- Covers a row of red LED digits on a controller's front, so that they read clearly and the board behind can't be seen.
- Opening in the front plate: 180.1 × 20.1 mm with 2 mm corners; the plate is 3.04 mm thick.
- In front: a membrane keypad is stuck flat over the plate and overlaps the opening's edge by about 1 mm all round.
- Behind: the display board's face, 13 mm from the plate's back. Nothing supports the lens from there.
- Load: a finger's push. Indoors, wiped with damp cloths.
- 300 a year.

Red digits read best through a red filter: it passes their light and darkens the green board and everything else behind. I use acrylic tinted through, since a printed or filmed face could wear off. The laser cuts it with a clean, clear edge, so nothing is machined or polished.

At 180 × 20 mm with 2 mm corners it drops into the opening with 0.1 mm of play, and is glued there. It is 3 mm thick against the plate's 3.04. But 3 mm sheet can be 0.3 mm or more over or under, so plate and lens are glued face down on a flat table. Their fronts then lie flush and the keypad sticks down without a ridge; the difference shows only at the back, where there is room. The keypad's overlap then keeps the lens from coming out forward, and the glue only has to stand a finger's push.

The model, in CadQuery:

```python
"""Display lens, where it lies in the front plate.

Seen from the front, x runs right from the plate's middle and y up from 20 mm above its lower edge; the lens's back is on z = 0.
"""

import cadquery as cq

LENS = (180, 20)
LENS_AT = (-14, 60)

result = (
    cq.Workplane("XY")
    .center(*LENS_AT)
    .rect(*LENS)
    .extrude(3)
    .edges("|Z")
    .fillet(2)
)
```
